Four motor leads leave the middle of a robot's turret and part for two motors. They must be held just before they part, or they would rub on the castings.

- Fixing face: upright, with two M6 threads 16 mm above and below the datum.
- The casting behind that face ends 13 mm to the right of the datum.
- The leads pass upright behind the face's plane, centred 37 mm right and 24 mm up: two of 11 mm side by side nearest the plane, two of 7 mm behind them.
- A bought cable tie, 3.6 mm wide, goes round all four. It must not slide, and must be easy to cut and renew.
- Sideways pull 50 N; 300 a year.

The leads run just behind the plane of the fixing face, so a flat plate screwed to it passes right in front of them. No bend is needed. It is cut by laser from 5 mm S235, 74 × 72 mm, and painted black.

Two 6.6 mm holes take the M6 screws. The tie goes through two eyes of 6 mm, one each side of the leads, so it cannot slide along the plate. Their centres are 24 mm apart, because two 11 mm leads side by side measure 22 mm. Both eyes lie beyond the casting's edge, where the tie can be threaded from the front and cut there later.

Fifty newtons is a trifle for this plate, so strength decides nothing. Corners have a 3 mm radius, to spare the fitter's hands. They do nothing for the leads and the tie, which touch no corner: the tie pulls on the rims of the eyes, and the leads are drawn against the plate's back and leave past its top edge, 10 mm above the eyes' centres. Left as sharp as the laser cuts them, these edges would wear into the tie and the leads' sheaths. So all edges of the plate, those of its holes too, are rounded by 0.5 mm, front and back, before it is painted. This widens the mouths of the screws' holes to 7.6 mm, and the 10 mm heads still bear on the plate round them.

The model, in build123d:

```python
"""Tie bracket, laid flat: the origin is the datum, x runs to the right, y up, and z from the fixing face to the front."""

import math
from typing import NamedTuple
from build123d import *

def top(z, x=0, y=0, turn=0):
    return Plane((x, y, z), x_dir=(*polar(1, turn), 0), z_dir=(0, 0, 1))


def polar(r, angle):
    return r * math.cos(math.radians(angle)), r * math.sin(math.radians(angle))


def grid(x, y):
    return tuple(dict.fromkeys((i * x / 2, j * y / 2) for i, j in ((1, 1), (-1, 1), (-1, -1), (1, -1))))


CLEAR = {3: 3.4, 4: 4.5, 5: 5.5, 6: 6.6, 8: 9, 10: 11, 12: 13.5, 16: 17.5}


class Sheet(NamedTuple):
    """A sheet piece in the flat: corners (x, y, radius), holes (x, y, d), tapped holes, bends (x, angle), windows, engraved tick."""
    t: float
    corners: tuple
    holes: tuple = ()
    tapped: tuple = ()
    bends: tuple = ()
    windows: tuple = ()
    tick: tuple = ()


def box_corners(x0, x1, y0, y1, r):
    return (x0, y0, r), (x1, y0, r), (x1, y1, r), (x0, y1, r)


def holes_for(spots, d, x=0):
    return tuple((x + u, v, d) for u, v in spots)


BRACKET_T = 5
BEND_K = 0.38
TICK = 0.3
TIE_SPOT = (37, 24)
TIE_SPAN = 24
EDGE_R = 0.5  # the leads bear on the top edge, and the tie on the rims of the eyes
TIE_BRACKET = Sheet(BRACKET_T, ((-12, -38, 3), (62, -38, 3), (62, 34, 3), (-12, 34, 3)), holes_for(grid(0, 32), CLEAR[6]) + holes_for(((-TIE_SPAN / 2, TIE_SPOT[1]), (TIE_SPAN / 2, TIE_SPOT[1])), 6, TIE_SPOT[0]))


def corner_arcs(corners):
    """For each corner (x, y, radius): where its rounding starts, its middle, and where it ends."""
    arcs = []
    for before, (x, y, *r), after in zip(corners[-1:] + corners[:-1], corners, corners[1:] + corners[:1]):
        here = Vector(x, y)
        back, on = (Vector(*before[:2]) - here).normalized(), (Vector(*after[:2]) - here).normalized()
        half, r = math.radians(back.get_angle(on)) / 2, r[0] if r else 0
        arcs.append((here + back * (r / math.tan(half)), here + (back + on).normalized() * (r / math.sin(half) - r), here + on * (r / math.tan(half))))
    return arcs


def arc_face(arcs):
    edges = []
    for (start, middle, end), following in zip(arcs, arcs[1:] + arcs[:1]):
        if (end - start).length > 1e-6:
            edges.append(Edge.make_three_point_arc(start, middle, end))
        if (following[0] - end).length > 1e-6:
            edges.append(Edge.make_line(end, following[0]))
    face = Face(Wire(edges))
    return face if face.normal_at().Z > 0 else -face


def outline(*corners):
    """A polygon whose corners (x, y, radius) are rounded."""
    return arc_face(corner_arcs(corners))


def belt(*circles, inset=0):
    """The outline that runs anticlockwise round circles (x, y, radius); a negative radius is a hollow."""
    circles = [(Vector(x, y), r - inset) for x, y, r in circles]
    normals = []
    for (a, ra), (b, rb) in zip(circles, circles[1:] + circles[:1]):
        normals.append(math.degrees(math.atan2((b - a).Y, (b - a).X) - math.acos((ra - rb) / (b - a).length)))
    arcs = []
    for (centre, r), start, end in zip(circles, normals[-1:] + normals[:-1], normals):
        sweep = (end - start) % 360 if r > 0 else -((start - end) % 360)
        arcs.append(tuple(centre + Vector(*polar(r, start + sweep * k)) for k in (0, 0.5, 1)))
    return arc_face(arcs)


def prism(face, plane, length, taper=0):
    """The sketch on that plane, extruded along its normal (against it if the length is negative)."""
    face = plane * face if length > 0 else -(plane * face)
    way = plane.z_dir * length
    return Solid.extrude_taper(face, way, taper) if taper else Solid.extrude(face, way)


def remove(*solids):
    add(list(solids), mode=Mode.SUBTRACT)


def bend_zone(sheet, x, angle):
    half = math.radians(abs(angle)) * sheet.t * (1 + BEND_K) / 2
    return x - half, x + half, Axis((x - half, 0, 2 * sheet.t if angle > 0 else -sheet.t), (0, -math.copysign(1, angle), 0))


def fold(sheet, x):
    """Where the flat at x comes to lie; the inner radius of all bends is one thickness."""
    place = Location()
    for at, angle in sheet.bends:
        start, end, axis = bend_zone(sheet, at, angle)
        if x > start + 1e-6:
            place = place * Pos(axis.position) * Rot(0, -angle, 0) * Pos(-axis.position) * Pos(start - end, 0, 0)
    return place


sheet = TIE_BRACKET

with BuildSketch() as flat:
    add(outline(*sheet.corners))
    for x, y, d in sheet.holes + sheet.tapped:
        with Locations((x, y)):
            Circle(d / 2, mode=Mode.SUBTRACT)
    for window in sheet.windows:
        add(outline(*window), mode=Mode.SUBTRACT)
between = lambda a, b: (flat.face() & outline(*box_corners(a, b, -500, 500, 0))).face()
with BuildPart() as piece:
    done = -500
    for at, angle in sheet.bends:
        start, end, axis = bend_zone(sheet, at, angle)
        add(fold(sheet, start) * prism(between(done, start), top(0), sheet.t))
        across = between(start, end).bounding_box()
        section = Plane.YZ.offset(start) * outline(*box_corners(across.min.Y, across.max.Y, 0, sheet.t, 0))
        add(fold(sheet, start) * Solid.revolve(section, abs(angle), axis))
        done = end
    add(fold(sheet, done) * prism(between(done, 500), top(0), sheet.t))
    if sheet.tick:
        (x0, y0), (x1, y1) = sheet.tick
        remove(fold(sheet, x0) * prism(belt((x0, y0, TICK / 2), (x1, y1, TICK / 2)), top(sheet.t), -TICK))
    # All edges round the front and the back, but not the upright ones between them
    fillet([e for e in piece.edges() if abs((e @ 0).Z - (e @ 0.5).Z) < 1e-3], EDGE_R)

result = piece.part
```
